A flat key for a five-pin front-door lock; each lock gets two, so 100,000 a year. Lengths run from the plug's face, heights from the plug's axis.

- Keyway: 2.2 mm wide, open downward to the 12.7 mm bore in which the plug turns, top at 2.7. One wall stands in to 0.4 mm from the centre plane above height -2.3, the other between -5.1 and -3.3.
- Pins at 6.3, 10.1, 13.9, 17.7 and 21.5 mm, with 0.8 mm tips that rest at height -2.16.
- The pins come in seven lengths, 4.37 to 7.85 mm in steps of 0.58. The key must bring every pin's top to 6.27. This lock's pins are, from the front, 6.11, 4.95, 7.27, 6.11 and 7.27 mm.
- From 25.05 mm on, the key passes a threaded ring 11.25 mm across inside. A steel disc closes the way at 30 mm.
- Turned by hand with up to 1.5 Nm; carried on a ring, in pockets.

Keys are wanted in number and the code changes from lock to lock, so the blank is stamped from 2 mm brass C260, then grooved and cut to code. Nickel plating keeps it clean in a pocket.

The blade fills the keyway from -6.25 to 2.6 and stops at a shoulder. Each cut lies at 6.27 minus its pin's length: 0.16, 1.32 and -1.00 mm here. The roots are 1.2 mm flat, so the 0.8 mm tips stand securely, and the 45° flanks lift the pins. With 3.8 mm between pins, neighbours can differ by four steps: 2.32 mm within 2.6 mm.

The blade is 27 mm long. Its top slopes down at 45° to -2.6, which slips under the resting pins yet spares even the shallowest cut at the fifth. Below, a 3 mm chamfer lifts the edge to 5.2 mm from the axis where the ring begins, inside its 5.6 mm radius. The round bow is 23 mm with a 4.5 mm hole.

The part in CadQuery (millimetres):

```python
"""Key."""

import cadquery as cq

COLLAR_Y = -23.5
CHAMBERS = [COLLAR_Y + 6.3 + 3.8 * i for i in range(5)]
PIN_LENGTHS = {depth: round(4.37 + 0.58 * (depth - 1), 2) for depth in range(1, 8)}  # seven depths; neighbours differ by four at most
DEPTHS, BITTING = {"short": 2, "middle": 4, "long": 6}, ["middle", "short", "long", "middle", "long"]  # this set's code: each set is pinned to its own
KEY_PINS, PIN_TOP, KEY_ROOT = {size: PIN_LENGTHS[depth] for size, depth in DEPTHS.items()}, 6.27, 1.2
KEY_T, KEY_WEB, KEY_Z, KEY_WARD, KEY_GROOVE, KEY_L = 2, 0.3, (-6.25, 2.6), -2.4, (-5.2, -3.2), 27
KEY_NOSE = 3  # the blade's lower edge rises at its tip, which reaches into the threaded ring
BOW_D, BOW_HOLE = 23, (-22, sum(KEY_Z) / 2)


def key_cuts():
    """The middle of each cut's flat root (along the blade, height), which lifts its pin's joint to the shear line."""
    return [(y - COLLAR_Y, PIN_TOP - KEY_PINS[size]) for y, size in zip(CHAMBERS, BITTING)]


machined = True

low, high = KEY_Z
blade = (
    cq.Workplane("XY")
    .polyline([(-8, low - 1.5), (0, low - 1.5), (0, low), (KEY_L - KEY_NOSE, low), (KEY_L, low + KEY_NOSE), (KEY_L, -high), (KEY_L - 2 * high, high),
               (0, high), (0, high + 1.5), (-8, high + 1.5)])
    .close()
    .extrude(KEY_T / 2, both=True)
)
bow = (
    cq.Workplane("XY")
    .moveTo(BOW_HOLE[0] + 6, BOW_HOLE[1]).circle(BOW_D / 2)
    .moveTo(*BOW_HOLE).circle(4.5 / 2)
    .extrude(KEY_T / 2, both=True)
)
key = blade.union(bow)

if machined:
    for x, root in key_cuts():
        notch = (
            cq.Workplane("XY")
            .polyline([(x + s * (KEY_ROOT / 2 + rise), root + rise) for s, rise in ((-1, 0), (1, 0), (1, 4.5), (-1, 4.5))])
            .close()
            .extrude(KEY_T, both=True)
        )
        key = key.cut(notch)
    for s, (y0, y1) in ((-1, (KEY_WARD, KEY_WARD + 6)), (1, KEY_GROOVE)):
        groove = (
            cq.Workplane("XY", origin=(0, 0, s * KEY_WEB))
            .center(KEY_L / 2, (y0 + y1) / 2)
            .slot2D(KEY_L + 2 + y1 - y0, y1 - y0)
            .extrude(s)
        )
        key = key.cut(groove)

result = key
```
